- Fixes a robot's head frame to the pivot pin on which it nods, one at each end of the pin.
- Datum: the pin's axis and the outer face of the fixed side plate. The pivot bearing (10 x 19 x 5) is flush with that face.
- Pin: 10 mm in diameter out to 19.6 mm from the datum, then 8 mm. It has a 4 mm cross hole at 8.06 mm.
- Head frame: a flat sheet whose inner face lies 20.06 mm out, with three 3.4 mm holes at 12.2 mm radius, one of them in line with the pin's cross hole. M3 screws come from outside and reach 3.7 mm in.
- The bearing's outer ring and the side plate stand still and must not be touched.
- A fixed stop sleeve passes at 25 mm from the axis.
- Loads: 4 N m of torque and 250 N across the pin.
- 80 a year, for indoor use.

Everything here is round about one axis, so the hub is turned from aluminium bar and reamed to 10 mm.

The end towards the bearing is a short nose of 12.4 mm. It can touch only the inner ring, with 0.15 mm of end play for the plates' tolerance. Behind it the 20 mm body starts about 1 mm clear of the side plate.

A spring pin through the 4 mm cross hole carries the torque: 4 / 0.010 = 400 N at each side of the pivot pin. On 5 mm of aluminium wall that is 400 / (4 × 5) = 20 MPa.

The outer end is a flange, 32 mm across and 5 mm thick, well inside the stop sleeve. Its three M3 threads go right through and clear the body by 0.7 mm. Each screw carries 4 / (3 × 0.0122) = 109 N from the torque. The 250 N across the pin adds 250 / 3 = 83 N, so the worst one carries up to 192 N. Even in plain shear that is only 192 / 5.03 = 38 MPa on an M3 thread.

CAD program (build123d, mm):

```python
"""Nod hub. z runs outward along the pin from the middle between the two side plates; the datum face is at z = 31.94."""

import math
from build123d import *

PITCH_OF = {2: 0.4, 3: 0.5, 4: 0.7, 5: 0.8, 8: 1.25, 12: 1, 22: 1.5}
DOWN = (0, 0, -1)
BACK = (-1, 0, 0)
CHEEK_Y = 24
CHEEK_T = 7.94
NOD_PIN_R = 5
BOSS_R = 10
CROSS_PIN_D = 4
HUB_PIN_Y = 40
FRAME_Y = 52
NOD_HUB_R = 12.2
NOD_HUB_Y = CHEEK_Y + CHEEK_T + 0.15  # the end play takes up the plates' tolerance
NOD_HUB = [(NOD_PIN_R, NOD_HUB_Y), (6.2, NOD_HUB_Y), (6.2, 33), (BOSS_R, 33, 0.4), (BOSS_R, 47), (16, 47, 0.4), (16, FRAME_Y, 0.4), (NOD_PIN_R, FRAME_Y, 0.4)]


def cos(degrees):
    return math.cos(math.radians(degrees))


def sin(degrees):
    return math.sin(math.radians(degrees))


def polar(radius, degrees):
    return radius * cos(degrees), radius * sin(degrees)


def tapped(m, point, along, depth, blind=False):
    return {"at": point, "along": along, "d": m, "depth": depth, "kind": "tap", "blind": blind}


def drilled(d, point, along, depth):
    return {"at": point, "along": along, "d": d, "depth": depth, "kind": "drill", "blind": False}


def cut_holes(holes):
    """Cuts the holes in the piece that is being built; under a blind thread or reamed hole the drill's own hole runs on."""
    tools = []
    for h in holes:
        place, lead = Plane(h["at"], z_dir=h["along"]), 0.5 if h["blind"] else 1
        tools.append(Solid.make_cylinder(h["d"] / 2, h["depth"] + lead, place.offset(-lead)))
        if h["blind"]:
            core, deep = (h["d"] - PITCH_OF[h["d"]], h["depth"] + 3 * PITCH_OF[h["d"]]) if h["kind"] == "tap" else (h["d"] - 0.3, h["depth"] + 0.5)
            tools += [Solid.make_cylinder(core / 2, deep, place), Solid.make_cone(core / 2, 0, 0.3 * core, place.offset(deep))]
    add(tools, mode=Mode.SUBTRACT)


def circle_of(radius, count, first=0):
    return [polar(radius, first + 360 * k / count) for k in range(count)]


def chamfered(outline):
    """A turned outline with its chamfers cut."""
    points = []
    for k, p in enumerate(outline):
        ends = (outline[k - 1], outline[(k + 1) % len(outline)]) if len(p) > 2 else ()
        points += [tuple(p[i] + (q[i] - p[i]) * p[2] / math.dist(p[:2], q[:2]) for i in (0, 1)) for q in ends] or [p]
    return points


def turned(outline):
    with BuildPart() as part:
        with BuildSketch(Plane.XZ):
            with BuildLine():
                Polyline(chamfered(outline), close=True)
            make_face()
        revolve(axis=Axis.Z)
    return part.part


NOD_HUB_HOLES = [drilled(CROSS_PIN_D, (BOSS_R, 0, HUB_PIN_Y), BACK, 2 * BOSS_R), *(tapped(3, (x, y, FRAME_Y), DOWN, 5) for x, y in circle_of(NOD_HUB_R, 3))]
outline = NOD_HUB
holes = NOD_HUB_HOLES

with BuildPart() as part:
    add(turned(outline))
    cut_holes(holes)

result = part.part
```
